Between a worm reducer and the back plate of its belt guard, a turning shaft lies bare. This part covers it. Sizes are from the shaft's axis and from the plate's face toward the reducer.

- Shaft: 19 mm. It shifts 6 mm either way horizontally when the belt is tensioned.
- The plate is 5 mm mild steel. The shaft passes it in a horizontal slot 38 mm long and 26 mm high, which must lie wholly inside this part.
- The reducer's bearing cover ends 35 mm from the plate. It moves with the shaft and must not be touched.
- Two of the reducer's mounting bolts stand upright, 35 mm to either side of the axis and 24 mm from the plate. A socket of 20 mm outside diameter must reach them from below with the guard in place.
- A 12 mm test finger must not reach the shaft.
- 200 a year, for a dry hall with odd splashes.

Two things squeeze the diameter: the slot inside and the socket outside. A 45 mm tube with a 2 mm wall fits between them.

Its 41 mm bore surrounds the 38 mm slot with 1.5 mm at each end. With the shaft shifted by 6 mm, 20.5 − 9.5 − 6 = 5 mm still separates it from the tube. Outside, 35 − 22.5 = 12.5 mm remains to each bolt's axis, and the socket needs 10. A 50 mm tube would leave just 10, and the socket would rub.

The length is 32 mm. That stops 3 mm short of the bearing cover, so the reducer can slide without contact while a finger stays out.

A plain ring needs no machining: it is sawn from S235 tube, deburred and welded to the plate, whose steel it shares. Both are then powder coated together.

The part in OpenSCAD (millimetres):

```openscad
// Output sleeve.

$fn = 192;

SLEEVE_T = 2;
OUTPUT_SLEEVE = [45, 32]; // diameter, length
eps = 0.01;

module shaft_sleeve(d, length) {
    difference() {
        cylinder(d = d, h = length);
        translate([0, 0, -eps])
            cylinder(d = d - 2 * SLEEVE_T, h = length + 2 * eps);
    }
}

shaft_sleeve(OUTPUT_SLEEVE[0], OUTPUT_SLEEVE[1]);
```
